A server power supply needs a wall at its outer end that carries fan and mains inlet. Datum, in mm: x from the case's centre line, y from its inner end, z from its underside.
- Tray: inner walls at x ±42.2, floor at z 1. Left wall slots 1.4 x 3.1 high at y 186.5, z 6.45 and 32.05. Holes for 3.2 rivets: right wall (y 189, z 9 and 21), floor (−23.3, 179.5).
- Inlet: opening 20 wide, 27.5 high, centred x −23.3, z 19.25; snaps into a 1 mm panel.
- Fan: centre x 18, z 20.1, screws on a 32 square; its seat is at y 194.5. Floor and cover are cut away for it from x −2.6 to 38.6, right through to their outer ends. No 12 mm test finger may reach it.
- A catch, z 11.8 to 26.7, passes beside the left wall and swings to x −35.3.
- Lamp, 3 across, at x −5.9, z 29.5.
- Cover screw M3 at x −7, y 190.3; cover underside z 37.7.
- Pull on the fan screws: 100 N.
- Yearly need: 300,000.

The inlet's snaps ask for 1 mm sheet, so the whole panel is 1 mm galvanised steel from a progressive die. The left slots are at y 186.5 and the fan seat is at 194.5, so the panel steps outward 8.5 mm between inlet and fan.

The catch takes the middle of the left wall, so there I use two tenons instead of a riveted flange. The panel hooks in, swings shut and is riveted through a flange on the right and a foot on the floor. If the two right rivets took the whole pull, each 3.3 mm² tube would see 15 MPa.

The guard is a 16 mm disc on four spokes, 1.6 mm wide, in an opening 32 mm across. The largest ball that passes is under 9 mm. Two tabs rise to z 39.8 round the upper fan screws, whose holes end at 38.2. A folded tab with a drawn collar takes the cover screw.

The part in FreeCAD (millimetres):

```python
"""End panel. Carries fan and inlet. Its two tenons hook into the left wall; it swings shut and is riveted to right wall and floor."""

import math

import FreeCAD as App
import Part
from FreeCAD import Vector

W = 86.4
H = 38.5
T, COVER_T, BEND_R = 1, 0.8, 0.8
SIDE, DECK, MID = W / 2, H - COVER_T, H / 2  # outside of a wall, underside of the cover, half height
CORNER = BEND_R + T
INLET_END = 187
FAN_END = 195.5
STEP_X, END_H = -10.5, 35.4  # the end panel's step and its height
FOLD_Z, FOLD_Y, FOOT_Y = (3.3, 26.5), 183.5, 174  # its flanges on the right wall and on the floor
WALL_RIVETS, FLOOR_RIVET = [(189, 9), (189, 21)], (-23.3, 179.5)
FLANGE_X = -34.5
TENON, TENON_ZS, TENON_PLAY = 2.5, (MID - 12.8, MID + 12.8), 0.2
COVER_SCREWS = [(-38.3, 6.5), (-38.3, 106), (-38.3, 183), (-7, 190.3)]
COLLAR_H = 1.1
FAN = 40
FAN_PITCH = 32
FAN_BORE = 38
FAN_X = 18
FAN_Z = 20.1
FAN_TOP = FAN_Z + FAN / 2
FAN_SCREWS = [(FAN_X + a * FAN_PITCH / 2, FAN_Z + b * FAN_PITCH / 2) for a in (-1, 1) for b in (-1, 1)]
VENT = 32  # across the flats of the air opening
INLET_X, INLET_CUT = -23.3, (20, 27.5)  # IEC 60320 C14, on its side
LAMP = (-5.9, 29.5)
FAN_SCREW_HOLE = 4.2
LATCH_W = 16
RIVET_HOLE = 3.2
LATCH_WINDOW_X = INLET_X - 12  # level with the inlet's flange, which stops the latch


def block(x0, x1, y0, y1, z0, z1):
    return Part.makeBox(x1 - x0, y1 - y0, z1 - z0, Vector(x0, y0, z0))


def rounded(plate, radius):
    """Rounds the edges of a block that run along y."""
    edges = [e for e in plate.Edges if abs(e.tangentAt(e.FirstParameter).y) > 0.9]
    return plate.makeFillet(radius, edges)


def folded(t, r, *points):
    """Section of a strip t thick along its middle line, with an inside radius r at every bend."""
    path = [Vector(x, y, 0) for x, y in points]
    edges = []
    for line in (path, path[::-1]):  # up one side and back down the other; all bends are square
        ways = [(b - a).normalize() for a, b in zip(line, line[1:])]
        lefts = [Vector(-w.y, w.x, 0) * (t / 2) for w in ways]
        start, end = line[0] + lefts[0], line[-1] + lefts[-1]
        if line is path:
            origin = start
        else:
            edges.append(Part.LineSegment(at, start).toShape())
        at = start
        for corner, d1, d2, n1, n2 in zip(line[1:], ways, ways[1:], lefts, lefts[1:]):
            radius = r if d1.cross(d2).z > 0 else r + t
            tip = corner + n1 + n2
            first, last = tip - d1 * radius, tip + d2 * radius
            middle = tip + (d2 - d1) * (radius * (1 - math.sqrt(0.5)))
            edges += [Part.LineSegment(at, first).toShape(), Part.Arc(first, middle, last).toShape()]
            at = last
        edges.append(Part.LineSegment(at, end).toShape())
        at = end
    edges.append(Part.LineSegment(at, origin).toShape())
    return Part.Face(Part.Wire(edges))


def fan_disc(x, z, radius):
    """Disc as thick as the sheet, in the fan's wall."""
    return Part.makeCylinder(radius, T, Vector(x, FAN_END, z), Vector(0, -1, 0))


inner, fan_face, inlet_face, step = SIDE - T, FAN_END - T / 2, INLET_END - T / 2, STEP_X + T / 2

section = folded(
    T, BEND_R,
    (inner - CORNER - T, fan_face), (step, fan_face), (step, inlet_face), (TENON_PLAY - inner, inlet_face),
)
section.translate(Vector(0, 0, T))
panel = section.extrude(Vector(0, 0, END_H - T))

section = folded(T, BEND_R, (inner - T / 2, FOLD_Y), (inner - T / 2, fan_face), (FAN_X, fan_face))
section.translate(Vector(0, 0, FOLD_Z[0]))
panel = panel.fuse(section.extrude(Vector(0, 0, FOLD_Z[1] - FOLD_Z[0])))

panel = panel.cut(block(-SIDE, STEP_X - CORNER, INLET_END - T, INLET_END, T, FOLD_Z[0]))
for z in TENON_ZS:
    panel = panel.fuse(block(-inner - T, -inner + T, INLET_END - T, INLET_END, z - TENON / 2, z + TENON / 2))

panel = panel.fuse(block(FAN_X - FAN / 2, FAN_X + FAN / 2, FAN_END - T, FAN_END, FAN_Z - FAN / 2, H))
for x, z in FAN_SCREWS[1::2]:
    panel = panel.fuse(rounded(block(x - 4, x + 4, FAN_END - T, FAN_END, MID, FAN_TOP - 0.3), 2))

# a foot under the inlet, a flange over it, and a tab for the fourth cover screw
left, right = FLANGE_X + 0.5, STEP_X - CORNER - T
upright = App.Rotation(Vector(1, 1, 1), 120)  # turns x, y, z into y, z, x
for x0, x1, face, root, z, end in (
    (left, right, inlet_face, FOLD_Z[0], 1.5 * T, FOOT_Y),
    (left, right, inlet_face, END_H - T, DECK - T / 2, inlet_face - 4),
    (STEP_X + 2.3, FAN_X - FAN / 2 - 1.5, fan_face, END_H - T, DECK - T / 2, fan_face - 8),
):
    strip = folded(T, BEND_R, (face, root), (face, z), (end, z))
    strip.Placement = App.Placement(Vector(x0, 0, 0), upright)
    panel = panel.fuse(strip.extrude(Vector(x1 - x0, 0, 0)))
panel = panel.fuse(block(STEP_X + 0.1, STEP_X + 4, INLET_END, FAN_END - CORNER - 0.5, DECK - T, DECK))

collar = Vector(*COVER_SCREWS[3], DECK - T - COLLAR_H)
panel = panel.fuse(Part.makeCylinder((3 + T) / 2, COLLAR_H, collar))
panel = panel.cut(Part.makeCylinder(1.5, COLLAR_H + T, collar))

for y, z in WALL_RIVETS:
    panel = panel.cut(Part.makeCylinder(RIVET_HOLE / 2, 2 * T, Vector(SIDE - 2 * T, y, z), Vector(1, 0, 0)))
panel = panel.cut(Part.makeCylinder(RIVET_HOLE / 2, 2 * T, Vector(*FLOOR_RIVET, 0)))

inlet_w, inlet_h = INLET_CUT
inlet = block(
    INLET_X - inlet_w / 2, INLET_X + inlet_w / 2, INLET_END - T, INLET_END, MID - inlet_h / 2, MID + inlet_h / 2
)
panel = panel.cut(rounded(inlet, 1.5))
panel = panel.cut(
    block(-inner, LATCH_WINDOW_X, INLET_END - T, INLET_END, MID - LATCH_W / 2 - 1.5, MID + LATCH_W / 2 + 1.5)
)

# finger guard, and holes for fan screws and lamp
guard = fan_disc(FAN_X, FAN_Z, FAN_BORE / 2).common(
    block(FAN_X - VENT / 2, FAN_X + VENT / 2, FAN_END - T, FAN_END, FAN_Z - VENT / 2, FAN_Z + VENT / 2)
)
guard = guard.cut(fan_disc(FAN_X, FAN_Z, 8))
for angle in (-45, 45):
    spoke = block(FAN_X - FAN, FAN_X + FAN, FAN_END - T, FAN_END, FAN_Z - 0.8, FAN_Z + 0.8)
    spoke.rotate(Vector(FAN_X, FAN_END, FAN_Z), Vector(0, 1, 0), angle)
    guard = guard.cut(spoke)
panel = panel.cut(guard)
for x, z in FAN_SCREWS:
    panel = panel.cut(fan_disc(x, z, FAN_SCREW_HOLE / 2))
panel = panel.cut(fan_disc(*LAMP, 1.75))

result = panel.removeSplitter()
Part.show(result)
```
